This cover closes a motor pod and the hollow arm beside it from below, on a toy quadcopter that lands on hard floors. Datum: rotor axis at the floor; x outboard, y forward, z up, mm.

- Arm: joint face at z 18.2, 4.6 wide. It runs from the rotor to an elbow at (−5.6, 11.6), then inboard to a hinge pin at (−12, 12.2, 19.5). Four ribs hang 1.6 below the joint inside a 7.3 circle. A boss with a 0.95 pilot hole stands at (−2.6, 5.3). The arm's heel drops to z 15.7 and reaches 3.1 from the pin. Between 3.4 and 5.1 from the pin, two tongues hang 0.8 below the joint, 2.7 across the pair, and clock the cup in its channel.
- When the arm folds, canopy jambs stand 3.84 from the pin on the arm's underside.
- Motor: 6 across, lower end at z 10. Pressing on a propeller pushes it down. Its two 0.55 leads leave from that end and go up into the arm.
- Foot: a silicone plug 2.2 across and 1.7 long, with a 2.6 shoulder that must bear at z 3.5. It carries 3.4 N.
- Yearly need: 100,000.

A propeller pressed on from above would push the motor out of its grip, so two posts rise from the cup's floor to z 10 and back the motor's end. Between them the leads have room to loop and turn upward.

The foot's socket is blind, 1.9 mm across and 2.2 mm deep. It squeezes the plug by 14 % and leaves depth for the rubber to lengthen.

Above, the bore opens to 7.4 mm and centres on the arm's ribs. The limb follows the arm round its elbow as a channel with 0.9 mm walls. Its underside is 3.8 mm below the pin, just short of the jambs when folded, and it ends 3.2 mm from the pin.

One 1.2 mm self-tapping screw holds the cup, its head sunk in a 2.6 mm counterbore. The channel's floor steps up over that seat to keep its thickness.

The cup is moulded in PP, which takes knocks at these thin walls.

The model, in CadQuery:

```python
"""Rear right cup, in its arm's frame: seen from above, x and y are turned 5.5 degrees clockwise from the brief's."""

import math
import cadquery as cq

WALL, ARM_WALL = 0.8, 0.9  # the frame is PP, which fills thinner walls than ABS
DRAFT = 1.0
LEAD_IN = 0.3
FINE_DRAFT = 0.6  # round posts, unless a call gives another
CLEAR_D = 1.4
COUNTERBORE_D = 2.6
COUNTERBORE_H = 1.2
BOSS_D = 2.7
ROTOR_PITCH, REAR_ROTOR_Y = 55, -29.5
ROTOR_X = ROTOR_PITCH / 2
HINGE_X, HINGE_Y, HINGE_Z = 15.5, -17.3, 19.5
SKEW = 5.5  # both rear pins are turned the same way in plan, so that the folded legs lie side by side
ARM_W, ARM_UNDER, ARM_SEAM = 4.6, 3.8, 1.3  # underside and seam, below the rear pins
ELBOW_AT = 6.4  # from the pin to the crank in a rear arm
HEEL_X = (1.0, 3.1)
KNEE_AT = 5.9
KNEE_R = 3.3
KNEE_STEP = 0.3
COLLAR, COLLAR_CROWN = [(4.62, 12.6), (5.2, 15.5), (4.75, 18.2)], (5.06, 16.9)
CUP_TIP, CUP_CHIN, CUP_BELLY, CUP_WAIST, CUP_TOP_R = (1.5, 3.5), (3.1, 4.8), (3.9, 6.9), (4.45, 8.9), 4.52
POD_BORE_R = 3.7
FLUTE_R, FLUTE_DEPTH, FLUTE_Z = 1.3, 0.25, 5.9
FOOT_SOCKET_D = 1.9
FOOT_SOCKET_L = 2.2
MOTOR_Z = 10


def oblong(x0, x1, y0, y1):
    return [(x0, y0), (x1, y0), (x1, y1), (x0, y1)]


def inset(points, by):
    """An anticlockwise outline moved inward, with mitred corners."""
    moved = []
    for a, b, c in zip(points[-1:] + points[:-1], points, points[1:] + points[:1]):
        m, n = [cq.Vector(p[1] - q[1], q[0] - p[0]).normalized() for p, q in ((a, b), (b, c))]
        v = cq.Vector(*b) + (m + n) * (by / (1 + m.dot(n)))
        moved.append((v.x, v.y))
    return moved


def prism(points, z0, z1, draft=DRAFT):
    """The outline at z0, drawn to z1 and narrowing by the draft."""
    return (
        cq.Workplane("XY", origin=(0, 0, z0))
        .polyline(points).close()
        .workplane(offset=z1 - z0)
        .polyline(inset(points, abs(z1 - z0) * math.tan(math.radians(draft)))).close()
        .loft(ruled=True)
    )


def turned(points):
    """A solid of revolution about z, from its (radius, height) outline."""
    return cq.Workplane("XZ").polyline(points).close().revolve(360, (0, 0, 0), (0, 1, 0))


def post(at, d, z0, z1, draft=FINE_DRAFT):
    """A round boss or core pin of diameter d at z0, narrowing toward z1."""
    end_r = d / 2 - abs(z1 - z0) * math.tan(math.radians(draft))
    return turned([(0, z0), (d / 2, z0), (end_r, z1), (0, z1)]).translate((*at, 0))


def rotated(x, y, angle):
    c, s = math.cos(math.radians(angle)), math.sin(math.radians(angle))
    return (x * c - y * s, x * s + y * c)


# The pod's axis is the origin, and x runs outward along the inner limb.
turn = -SKEW
pin = rotated(HINGE_X - ROTOR_X, HINGE_Y - REAR_ROTOR_Y, -turn)
elbow = (pin[0] + ELBOW_AT, pin[1])
crank = math.degrees(math.atan2(-elbow[0], elbow[1]))  # of the outer limb, from y
seam, under = HINGE_Z - ARM_SEAM, HINGE_Z - ARM_UNDER


def on_limb(along, across=0.0):
    return rotated(across, along, crank)


knee = on_limb(KNEE_AT)


def arm_plan(half, start):
    """The outline from start, measured from the pin, round the elbow to the pod's axis."""
    mitre = half * math.tan(math.radians(90 - crank) / 2)
    x, (bend, y) = pin[0] + start, elbow
    return [(x, y + half), (x, y - half), (bend - mitre, y - half), on_limb(0, -half), on_limb(0, half), (bend + mitre, y + half)]


def round_pod(shape, angles):
    """Copies of a feature, at angles that are square to the aircraft."""
    return [shape.rotate((0, 0, 0), (0, 0, 1), angle - turn) for angle in angles]


def flutes():
    """Four shallow flutes that run out on the cup's taper."""
    (r0, z0), (r1, z1), (r2, z2) = [
        (CUP_BELLY[0] - 0.25, FLUTE_Z),
        (CUP_WAIST[0] - FLUTE_DEPTH - 0.1, CUP_WAIST[1] - 0.4),
        (CUP_TOP_R - FLUTE_DEPTH, COLLAR[0][1]),
    ]
    flute = (
        cq.Workplane("XY", origin=(0, 0, z0))
        .moveTo(r0 + FLUTE_R, 0).circle(FLUTE_R)
        .workplane(offset=z1 - z0)
        .moveTo(r1 + FLUTE_R, 0).circle(FLUTE_R)
        .workplane(offset=z2 - z1)
        .moveTo(r2 + FLUTE_R, 0).circle(FLUTE_R)
        .loft(ruled=True)
    )
    return round_pod(flute, range(0, 360, 90))


def collar_notches():
    r, z = COLLAR[1]
    return round_pod(post((r + FLUTE_R - 0.42, 0), 2 * FLUTE_R, z + 0.05, COLLAR[2][1], -DRAFT), (0, 180, 270))


socket_top, floor, boss = CUP_TIP[1] + FOOT_SOCKET_L, CUP_CHIN[1] + 0.5, FOOT_SOCKET_D / 2 + WALL

cup = (
    cq.Workplane("XZ")
    .moveTo(0, seam)
    .lineTo(0, CUP_TIP[1])
    .lineTo(*CUP_TIP)
    .lineTo(*CUP_CHIN)
    .threePointArc(CUP_BELLY, CUP_WAIST)
    .lineTo(CUP_TOP_R, COLLAR[0][1])
    .lineTo(*COLLAR[0])
    .lineTo(*COLLAR[1])
    .threePointArc(COLLAR_CROWN, COLLAR[2])  # rounds the collar's upper half
    .close()
    .revolve(360, (0, 0, 0), (0, 1, 0))
)
for groove in flutes() + collar_notches():
    cup = cup.cut(groove)

cup = cup.union(prism(arm_plan(ARM_W / 2, HEEL_X[1] + 0.1), seam, under))
cup = cup.union(post(knee, 2 * KNEE_R, seam, under - KNEE_STEP, 2))

# the cable channel, which steps up over the screw's seat
channel = (
    prism(arm_plan(ARM_W / 2 - ARM_WALL, 0), seam, under + ARM_WALL)
    .cut(post(knee, COUNTERBORE_D + 2 * ARM_WALL, under, under + COUNTERBORE_H + ARM_WALL))
    .union(post(knee, 2 * (KNEE_R - ARM_WALL), seam, under + COUNTERBORE_H + ARM_WALL))
    .cut(post(knee, BOSS_D - 0.1, under, seam))
)
cup = cup.cut(channel)

# the room for motor and leads, over the foot's socket, with two posts behind the brush cap
room = turned([
    (0, socket_top + WALL),
    (boss - 0.3, socket_top + WALL),
    (boss, floor),
    (CUP_CHIN[0] - 0.7, floor),
    (CUP_BELLY[0] - 0.85, CUP_BELLY[1] + 0.3),
    (POD_BORE_R - 0.12, CUP_WAIST[1] + 0.2),
    (POD_BORE_R, seam),
    (0, seam),
])
for half in (0, 180):
    room = room.cut(prism(oblong(boss - 0.5, 5, -0.5, 0.5), floor - 0.1, MOTOR_Z).rotate((0, 0, 0), (0, 0, 1), crank + half))
cup = cup.cut(room)

r = FOOT_SOCKET_D / 2
cup = cup.cut(turned([(0, CUP_TIP[1]), (r + 0.15, CUP_TIP[1]), (r, CUP_TIP[1] + LEAD_IN), (r, socket_top), (0, socket_top)]))

seat = cq.Workplane("XY", origin=(*knee, under + COUNTERBORE_H))
cup = cup.cut(seat.circle(COUNTERBORE_D / 2).extrude(-5))
cup = cup.cut(cq.Workplane("XY", origin=(*knee, under + COUNTERBORE_H)).circle(CLEAR_D / 2).extrude(ARM_UNDER))

result = cup
```
